When a pocket watch is set, the crown's clutch has to turn the minute wheel, which lies higher and at right angles to it. Design the wheel between them.

It turns on a nickel silver post of 1.56 mm, milled in one piece with the main plate, upright over the stem's axis. Heights are from that axis: the post's floor is at 1.3 mm, and a bridge closes the space at 3.46 mm. The minute wheel has 30 teeth, module 0.3, 20°, shift -0.35, is 6.3 mm away, and lies from 3.05 to 3.35 mm.

The clutch is 3.6 mm across, on the stem, with ten pointed teeth on its end face. For setting, their crests come to 1.75 mm from the post's axis. For winding they stand back at 2.65 mm, but jump 0.33 mm closer when the crown is turned backward, and mustn't touch.

Tooth forces reach about 2 N. The wheel is used for seconds at a time, with little oil. Yearly quantity: 300.

Two neighbours at different heights suggest two wheels on a pipe, but one long pinion does both jobs. It runs from 1.33 to 3.43 mm, with 0.03 mm free at each end. Its foot dips into the clutch's teeth, which reach up to 1.8 mm, and its top drives the minute wheel.

At module 0.3, a distance of 6.3 mm to a 30-tooth wheel leaves 12 teeth. A shift of +0.35 matches the minute wheel's and avoids undercut. The tips then lie at 2.2 mm radius. They enter the clutch by 0.45 mm for setting, and stay 0.1 mm clear when it jumps back in winding. The tooth pitch of 0.94 mm equals the clutch's at 1.5 mm from the stem's axis, where they meet.

The bore is 1.6 mm, with 0.7 mm of metal under the teeth. I hob it from spring steel rod that is already tempered. This is hard enough for 2 N and brief use, and nothing distorts in hardening afterwards. It is then polished.

CAD program (CadQuery, mm):

```python
"""Setting wheel."""

from math import acos, cos, degrees, pi, radians, sin, tan
import cadquery as cq


def polar(r, angle):
    return r * cos(radians(angle)), r * sin(radians(angle))


SHAKE = 0.03
SEAT = 3
MODULE, PRESSURE_ANGLE = 0.3, 20
TEETH, SHIFT, BACKLASH = 12, 0.35, 0.06
WORK_Z = (SEAT + SHAKE, 3.43)
POST_D = 1.6
SETTING_FLOOR = 1.3

low, high = SETTING_FLOOR + SHAKE, WORK_Z[1]
tip = MODULE * (TEETH / 2 + 1 + SHIFT)

angle, pitch_r, step = radians(PRESSURE_ANGLE), MODULE * TEETH / 2, 360 / TEETH
base, root, top = pitch_r * cos(angle), pitch_r - MODULE * (1.25 - SHIFT), tip + 0.02
thickness = MODULE * (pi / 2 + 2 * SHIFT * tan(angle)) - BACKLASH


def flank(r, side):
    roll = acos(min(1, base / r))
    return polar(r, side * (step / 2 - degrees(thickness / (2 * pitch_r) + tan(angle) - angle - tan(roll) + roll)))


# What the hob takes away between two heights; a tooth points along +x.
middle = (base + top) / 2
gap = (
    cq.Workplane("XY", origin=(0, 0, low))
    .moveTo(*flank(root, -1))
    .lineTo(*flank(base, -1))
    .threePointArc(flank(middle, -1), flank(top, -1))
    .lineTo(top + 0.1, 0)
    .lineTo(*flank(top, 1))
    .threePointArc(flank(middle, 1), flank(base, 1))
    .lineTo(*flank(root, 1))
    .close()
    .extrude(high - low)
)

result = (
    cq.Workplane("XY", origin=(0, 0, low))
    .circle(tip)
    .circle(POST_D / 2)
    .extrude(high - low)
)
for k in range(TEETH):
    result = result.cut(gap.rotate((0, 0, 0), (0, 0, 1), (k + 0.5) * step))
```
